- Job: ends the steering travel of a barn robot's drive wheel before its cables are overstretched. Steering works to ±95° and must be stopped by about ±102°.
- Datum: the steering axis and the top face of the turning gear, wheel straight ahead.
- The gear offers two M10 threads, 125 mm ahead of the axis and 24 mm to each side.
- A screw head, 16 mm in diameter and 10 mm high, stands on the gear 162.5 mm straight ahead.
- Two fixed posts in rubber sleeves, 32 mm outside, stand at 232 mm radius and ±107° from straight ahead. They reach from 56 mm below the face to 12 mm above it.
- Fixed screw heads pass 16 mm below the face at 197.5 mm radius; a motor hangs 70 mm above it.
- Load: the steering's peak torque, 180 N m, against either post.
- Damp air with ammonia. 400 a year.

The posts stand outside the gear, so a flat arm bolted on top of it can reach them without a bend. I laser-cut it from 12 mm S235 and galvanise it; its top then lies level with the posts' tops.

The end is 24 mm wide. Half of that plus the sleeve's 16 mm radius is 28 mm, or 6.9° at 232 mm radius. The arm therefore touches at 100°, 5° beyond the working range.

At contact the force is 180/0.23 = 780 N. It bends the neck, about 22 mm further in, to roughly 15 MPa, so strength doesn't decide the width. The root widens to 84 mm to take the two screws, 48 mm apart. A 22 mm hole clears the screw head on the centreline, so the arm lies flat on the gear. The tip runs to 242 mm radius, 10 mm past the posts' centres.

CAD program (CadQuery, mm):

```python
"""Stop arm."""

import cadquery as cq

PLATE_T = 12
INNER_PCD = 325
STOP_R = 232
STOP_SCREWS = [(-24, -125), (24, -125)]


def both_sides(half):
    """The corners of one half, followed by their mirror images across the second axis."""
    return list(half) + [(-x, y) for x, y in reversed(half)]


arm = (
    cq.Workplane("XY")
    .polyline(both_sides([(42, -107), (42, -150), (12, -208), (12, -STOP_R - 10)]))
    .close()
    .extrude(PLATE_T)
)

# Waist corners, then the wide end and the tip
arm = (
    arm.edges("|Z")
    .edges(cq.selectors.BoxSelector((-50, -210, -1), (50, -148, PLATE_T + 1)))
    .fillet(20)
)
arm = arm.edges("|Z").edges(">Y").fillet(10)
arm = arm.edges("|Z").edges("<Y").fillet(4)

arm = (
    arm.faces(">Z")
    .workplane(origin=(0, 0, 0))
    .pushPoints(STOP_SCREWS)
    .hole(11)
    .faces(">Z")
    .workplane(origin=(0, 0, 0))
    .pushPoints([(0, -INNER_PCD / 2)])
    .hole(22)
)

result = arm
```
